- Seals the sliding joint between two tubes that draw reagent up from a bottle. If it leaks when the liquid stands below it, the pump draws air.
- Inner tube: 6 mm outside, 5 mm bore. The part is fixed in its lower end and must stay there.
- Outer tube: 6.4 mm bore, slid up and down by up to 115 mm to suit the bottle, with 5 to 6 N at the fingers, and holding its place when let go.
- The narrowest passage further up is 2 mm across.
- Both tubes are soft fluoropolymer.
- It stands in water, ethanol or 20% hydrochloric acid, and is steamed at 121 °C.
- One per dispenser, 20,000 a year.

One end must stay put while the other slides, so the two fits differ. The shank is 5.25 mm, 0.25 mm tight in the inner tube, and grips over about 6 mm. The sealing land is 6.55 mm, only 0.15 mm tight in the outer tube and 2 mm long. The outer tube therefore slips on the land before the shank lets go. The land's friction also holds the tube where it is set; 5 to 6 N is an estimate, to be tested.

PTFE slides easily and resists the acid. It doesn't melt-mould, so the bush is drilled, turned and parted off from rod in one set-up.

The head begins at 6 mm, the inner tube's own outside, and its step meets the tube's end. The shank swells that end to about 6.2 mm, which still clears the outer tube's 6.4 mm bore. Both ends taper, to enter their tubes. The 3 mm bore is wider than the 2 mm passage above, so it doesn't limit the flow.

CAD program (FreeCAD, mm):

```python
"""Tube bush. Its shank is pressed into the filling tube's foot; its short land seals and slides in the extension tube."""

import FreeCAD as App
import Part
from FreeCAD import Vector

GRIP, LIGHT = 0.25, 0.15  # interference of the FEP tubes: on the shank, which must hold, and on the land, where a hand slides the tube
FILL_D = 6
FILL_BORE = 5
EXTENSION_BORE = 6.4
BUSH_BORE, BUSH_SHANK, BUSH_HEAD, BUSH_R, BUSH_LAND = 3, 7, 4, (FILL_BORE + GRIP) / 2, (EXTENSION_BORE + LIGHT) / 2
BUSH_SIDE = [(BUSH_R - 0.3, BUSH_SHANK), (BUSH_R, BUSH_SHANK - 1), (BUSH_R, 0), (FILL_D / 2, 0), (BUSH_LAND, -0.5), (BUSH_LAND, -2.5), (FILL_D / 2 - 0.2, -BUSH_HEAD)]


def spin(*corners):
    """Revolves a half section."""
    points = [Vector(radius, 0, height) for radius, height in corners]
    face = Part.Face(Part.makePolygon(points + points[:1]))
    return face.revolve(Vector(0, 0, 0), Vector(0, 0, 1), 360)


result = spin((BUSH_BORE / 2, BUSH_SHANK), *BUSH_SIDE, (BUSH_BORE / 2, -BUSH_HEAD))
Part.show(result)
```
